Design the arm that takes a crank's motion to the knee of a toy's leg. The elbow axis is the datum; heights count outward from the shoulders of the crank and elbow pegs.

1. The crank peg is 28 mm from the elbow. The knee is 47 mm beyond the elbow, bent 34 degrees upward from the line through crank and elbow. Seen from outside, the crank is on the left.
2. Crank and elbow pegs are 4 mm across, with heads at 4.6. The arm turns on both.
3. At the knee the arm carries a leg with a 6.4 bore, 4.2 long. The peg that holds it has its shoulder at 5.4, a 4 mm shank 4.6 long and a barbed hexagon tip, 3 across flats and 3.2 long.
4. The leg's rim sweeps past at height 4.6. Inside it, round the knee, the leg is hollow 9 mm across, up to height 5.6.
5. At stall the crank pushes with 25 N square to the arm. The foot may also be pulled sideways.
6. 100,000 a year.

Three pivots in one bent lever, two of them bores and one a post, are easily moulded in nylon with 30% glass.

The two eyes are 4.2 mm long, with 4.2 bores, and run with 0.2 mm of play on their pegs. At the knee a 6.2 mm sleeve stands on the arm, and the leg turns on that. The peg only keeps the leg on, so a sideways pull does not bend its thin shank.

The arm is 3.6 mm thick and passes 0.8 under the leg's rim. It is 6 mm wide toward the crank; beyond the elbow it widens from 7 to 8.6 at the knee. At stall the weakest place is beside the elbow, on the crank side: 25 N x 24 mm / 21 mm³ = 29 MPa. The nylon is good for about 100, so it bears a stall more than three times over.

A pull on the foot sets the material and the solid back. The foot is 61 mm below the knee and the leg's other pivot 41 above it, so a hand's pull of 10 N puts 10 N x 102 / 41 = 25 N on the knee, outward. The arm bears 100 MPa x 15 mm³ / 43 mm = 35 N there. ABS, which yields at about 40 MPa, would bear only 14 N. A hollow in the back, 1.2 deep, would even out the wall, but leave 17 N in nylon and 7 N in ABS. So the wall stays solid, though it cools more slowly in the mould.

CAD program (CadQuery, mm):

```python
"""Right connecting arm, in nylon with 30% glass. The elbow is the origin; z = 0 is the arm's back, 0.2 outward of the crank and elbow pegs' shoulders."""

from math import acos, cos, degrees, dist, radians, sin, tan
import cadquery as cq

DRAFT = 1.0
DEEP_DRAFT = 0.6  # on tall walls
SLIP = 0.1  # where a barb holds
PLAY = 0.2  # between pieces that turn on each other
EDGE = 0.4  # radius of edges that hands meet
LEAD_IN = 0.3
ARM_INNER = 28
ARM_OUTER = 47
ARM_BEND = 34
PEG_D = 4
PEG_HEX = 3
PEG_SEAT = PEG_HEX + SLIP / 2
PEG_LAND = 1.6  # from the shoulder to the barbs
BARB = 0.4
EYE_L = 4.2
EYE_D = 8.6
EYE_BORE = PEG_D + PLAY  # crank pin and elbow turn on their pegs
JOURNAL_D = 6.2  # the leg turns on a sleeve round the knee peg, which takes a sideways pull on the foot
SHANK = EYE_L + 2 * PLAY
SEAT_D = 7.6  # boss that a peg's shoulder stops on
MID_SEAT = 3.6  # shoulders of the crank and elbow pegs, from the face of the toy's body
OUTER_SEAT = 9  # shoulder of the knee peg, from the same face
LINK_SEAT = OUTER_SEAT - MID_SEAT - PLAY  # the same, from the back of the link that carries it
ARM_T = 3.6  # solid: a hollow in the back would halve its strength against a sideways pull on the foot
ARM_INNER_W = 6
ARM_OUTER_W = 7  # at the elbow; it widens to an eye's diameter at the knee


def polar(start, length, angle):
    return start[0] + length * cos(radians(angle)), start[1] + length * sin(radians(angle))


def tapered(diameter, start, end, draft=DRAFT):
    """A round boss or cored hole from z = start to z = end, narrowing on the way."""
    way = 1 if end > start else -1
    length = abs(end - start)
    cone = cq.Solid.makeCone(diameter / 2, diameter / 2 - length * tan(radians(draft)), length, cq.Vector(0, 0, start), cq.Vector(0, 0, way))
    return cq.Workplane(obj=cone)


def peg_seat(face):
    """A peg's hexagon from z = face; its land ends in a square ledge for the barbs, and it runs on wider to z = 0."""
    land = face - PEG_LAND
    mouth = PEG_SEAT + 2 * BARB + SLIP + 2 * land * tan(radians(DRAFT))
    seat = cq.Workplane(origin=(0, 0, land)).polygon(6, PEG_SEAT / cos(radians(30))).extrude(PEG_LAND)
    return seat.union(cq.Workplane().polygon(6, mouth / cos(radians(30))).extrude(land, taper=DRAFT))


def journal(start, seat):
    """The sleeve that an eye turns on, from z = start; a peg's shank stands in it on z = seat."""
    top = seat + SHANK - SLIP
    return (
        tapered(JOURNAL_D, start, top, DEEP_DRAFT)
        .faces(">Z").edges().chamfer(LEAD_IN)
        .cut(tapered(PEG_D + 0.15, top, seat, DEEP_DRAFT))
        .cut(tapered(PEG_D + 0.15 + 2 * LEAD_IN, top, top - 0.4, 45))
    )


def arm_outline():
    """The elbow is the origin, the crank pin lies on -x."""
    flare = degrees(acos((ARM_OUTER_W - EYE_D) / 2 / ARM_OUTER))
    root, end = [[polar(centre, width / 2, ARM_BEND + side * flare) for side in (-1, 1)] for centre, width in (((0, 0), ARM_OUTER_W), (knee, EYE_D))]
    return (
        cq.Workplane()
        .moveTo(*end[1]).lineTo(*root[1]).lineTo(*root[0]).lineTo(*end[0])
        .threePointArc(polar(knee, EYE_D / 2, ARM_BEND), end[1])
        .close()
        .extrude(-1)
        .union(cq.Workplane().center(-ARM_INNER / 2, 0).rect(ARM_INNER, ARM_INNER_W).extrude(-1))
        .union(cq.Workplane().pushPoints(eyes).circle(EYE_D / 2).extrude(-1))
        .edges("|Z")
        .filter(lambda corner: dist((corner.Center().x, corner.Center().y), knee) > ARM_OUTER_W)
        .fillet(1)
        .faces(">Z")
    )


eyes = [(-ARM_INNER, 0), (0, 0)]
knee = polar((0, 0), ARM_OUTER, ARM_BEND)

arm = arm_outline().extrude(ARM_T, combine=False, taper=DRAFT)
arm = arm.faces(">Z").edges().fillet(EDGE)

for eye in eyes:
    arm = arm.union(tapered(EYE_D - 0.2, ARM_T / 3, EYE_L).translate((*eye, 0)))  # rooted under the rounded edge
arm = (
    arm.faces(">Z").workplane(origin=(0, 0, EYE_L))
    .pushPoints(eyes)
    .cskHole(EYE_BORE, EYE_BORE + 2 * LEAD_IN, 90)
)

arm = (
    arm.union(tapered(SEAT_D, ARM_T, LINK_SEAT).translate((*knee, 0)))
    .union(journal(LINK_SEAT, LINK_SEAT).translate((*knee, 0)))
    .cut(peg_seat(LINK_SEAT).translate((*knee, 0)))
)

result = arm
```
